- One piece for two places in a reagent pump. In the inlet valve it holds the ceramic seat down, guides the ball and limits its lift to 1.5 mm. In the outlet valve it only holds the seat from behind, and liquid flows through it.
- Valve bodies: 7.91 mm bore.
- Seat: 8 mm across, 3 mm bore. Datum is its end face.
- Ball: 4 mm; at rest its centre is 0.62 mm above the datum.
- A cone in the valve block faces the open end; at 8 mm diameter it lies 8.9 mm from the datum.
- Full suction of 1 bar pulls the seat with 5 N and the ball with 1.3 N.
- Wetted by water, ethanol and 20% hydrochloric acid, and steamed at 121 °C.
- Two per dispenser, 40,000 a year.

Holding a seat by friction alone is risky in a fluoropolymer, because press fits relax in steam. The ring is therefore 8.6 mm long. If it creeps out of its bore, the block's cone stops it after 0.3 mm. Its 8 mm outside starts 0.09 mm tight.

ETFE resists the liquids, is stiffer than PFA and can be injection moulded in this small size.

Three ribs, 0.9 mm thick, guide the ball in a circle of 4.3 to 4.4 mm. At 3.85 mm they step inward to 1 mm from the axis. A 4 mm ball touches that step when it has risen 1.5 mm.

The ring's bore is about 6.3 mm. Beside the ball some 16 mm² stays open, against 7 mm² in the seat, so the ribs don't throttle the flow. They also leave the way clear in the outlet valve, where no ball sits between them.

The part in build123d (millimetres):

```python
"""Ball retainer. Keeps a seat on its shoulder; in the filling valve its three ribs also guide the ball and end its lift."""

from math import radians, sin, sqrt, tan
from build123d import *

BALL_D = 4
BALL_LIFT = 1.5
CHAMBER_D = 6.4
GUIDE_D = 4.3
SEAT_D = 8
SEAT_MOUTH = 3.9
SEAT_ANGLE = 30
BALL_RISE = BALL_D / 2 / sin(radians(SEAT_ANGLE)) - SEAT_MOUTH / 2 / tan(radians(SEAT_ANGLE))
RETAINER_L = 8.6
BALL_CATCH = BALL_RISE + BALL_LIFT + sqrt((BALL_D / 2) ** 2 - 1)


def upright(reach=0):
    """Sketch plane (radius, height) about an upright axis."""
    return Plane.XZ.offset(reach)


def sketch(plane, *corners):
    """A face through corners (u, v), or (u, v, radius) where they are rounded."""
    with BuildSketch(plane) as face:
        Polygon(*[c[:2] for c in corners], align=None)
        for u, v, radius in (c for c in corners if len(c) == 3):
            fillet(face.vertices().sort_by_distance((u, v, 0))[0], radius)
    return face.sketch


def spin(*corners, on=upright(), mode=Mode.ADD):
    """Revolves a half section."""
    return revolve(sketch(on, *corners), Axis(on.origin, on.y_dir), mode=mode)


guide, top = GUIDE_D / 2, BALL_CATCH + 2
rib = sketch(Plane.XZ, (guide + 0.05, 0), (3.6, 0), (3.6, top), (1, top), (1, BALL_CATCH), (guide, BALL_CATCH))
with BuildPart() as p:
    spin((CHAMBER_D / 2, 0), (SEAT_D / 2 - 0.2, 0), (SEAT_D / 2, 0.6), (SEAT_D / 2, RETAINER_L), (CHAMBER_D / 2, RETAINER_L), (CHAMBER_D / 2 - 0.06, top - 1))
    for angle in (0, 120, 240):
        extrude(rib.rotate(Axis.Z, angle), 0.45, both=True)

result = p.part
```
